This is the centre electrode of a pool chlorinator's cell, and works on both faces: 1.4 A from each, with the polarity reversed every few hours.

Set the datum at mid-length of its groove, on the groove's centre plane. The groove is 1.15 mm wide and 46.6 mm high from roof to floor. Neighbouring plates, 3.5 mm away on both sides, are 70 x 46 mm and should overhang this one at the ends.

Current comes in by a stud 20 mm upstream of the datum and 7.5 mm to one side. It has a 5 mm shank and a head 10 mm across, which is welded on from below. The connection is clamped up against a flat boss 3.9 mm above the groove's roof. Round it is a resin-filled pocket, 16.6 mm along the flow, reaching from 1.3 mm behind the centre plane to 14.3 mm in front.

The water is salt, chlorinated and up to 45 °C. Quantity: 20,000 a year.

The stud stands beside the plate's plane, so the plate gets a tab that rises through the roof and bends over flat against the boss. One stamping with one bend does it, with no joint between plate and tab.

The stud's head settles the tab. It reaches from 2.5 to 12.5 mm off the centre plane. A 2 mm inside bend ends just short of 2.5 mm, so the head lies flat, and the tab ends at 13 mm, inside the pocket. The tab is 14 mm wide, with resin at both sides, and has a 5.1 mm hole for the shank.

The working part is 66 x 46 mm, 2 mm shorter at each end than its neighbours, which cuts the current that creeps round. At 0.91 mm the sheet slides freely in its groove.

The material is titanium grade 2. Bare, it would block the current whenever it is the anode, so both faces and all edges get a ruthenium-iridium oxide coat after the stud is welded on.

The model, in OpenSCAD:

```openscad
// Terminal plate. The middle electrode.
//
// x = 0 and y = 0 lie on the brief's datum, and water flows toward +x; z = 0 is 58.4 mm above the groove's roof.

$fn = 96;

PLAY = 0.3; // between mouldings
LID_Z = -52;
PLATE_T = 0.91;
TERMINAL_L = 66;
PLATE_H = 46;
PLATE_R = 2;
CARRIER_Z = -105;
CARRIER_T = 2.5;
PLATE_Z = CARRIER_Z + PLAY + PLATE_H; // the plates' upper edge
TAB_Z = LID_Z - CARRIER_T;
// the two poles stand at opposite ends
TAB_X = 20;
TAB_W = 14;
TAB_L = 13;
TAB_BEND = 2;
TAB_ROOT = 1;
STUD_Y = 7.5;
SHANK_D = 5;
eps = 0.01;

function arc(c, r, from, to, n = 24) =
    [for (i = [0:n]) let (a = from + (to - from) * i / n) c + r * [cos(a), sin(a)]];

module plate(length) {
    translate([0, PLATE_Z - PLATE_H / 2])
        offset(r = PLATE_R)
            square([length - 2 * PLATE_R, PLATE_H - 2 * PLATE_R], center = true);
}

// Front outline, in x and z, with filleted tab roots.
module outline(x) {
    offset(r = -TAB_ROOT) offset(delta = TAB_ROOT) {
        plate(TERMINAL_L);
        translate([x - TAB_W / 2, PLATE_Z - 1])
            square([TAB_W, TAB_Z - PLATE_Z + 2]);
    }
}

// Side profile, in y and z: the sheet, bent toward +y.
module bent_sheet(length) {
    t = PLATE_T;
    bottom = PLATE_Z - PLATE_H - 1;
    bend = [t / 2 + TAB_BEND, TAB_Z - t - TAB_BEND];
    polygon(concat(
        [[-t / 2, bottom]],
        arc(bend, TAB_BEND + t, 180, 90),
        [[length, TAB_Z], [length, TAB_Z - t]],
        arc(bend, TAB_BEND, 90, 180),
        [[t / 2, bottom]]
    ));
}

// A terminal plate whose tab, at x, is bent toward +y.
module tabbed_plate(x, length) {
    intersection() {
        rotate([90, 0, 90])
            linear_extrude(TERMINAL_L + 2, center = true)
                bent_sheet(length);
        rotate([90, 0, 0])
            linear_extrude(2 * length + 2, center = true)
                outline(x);
    }
}

// What rounding takes off the tab's two free corners.
module tip_corners(x, length) {
    translate([x, 0])
        for (side = [0, 1])
            mirror([side, 0])
                translate([TAB_W / 2 - PLATE_R, length - PLATE_R])
                    difference() {
                        square(PLATE_R + eps);
                        circle(PLATE_R);
                    }
}

difference() {
    tabbed_plate(-TAB_X, TAB_L);
    translate([0, 0, TAB_Z - PLATE_T - eps])
        linear_extrude(PLATE_T + 2 * eps) {
            tip_corners(-TAB_X, TAB_L);
            translate([-TAB_X, STUD_Y])
                circle(SHANK_D / 2 + 0.05);
        }
}
```
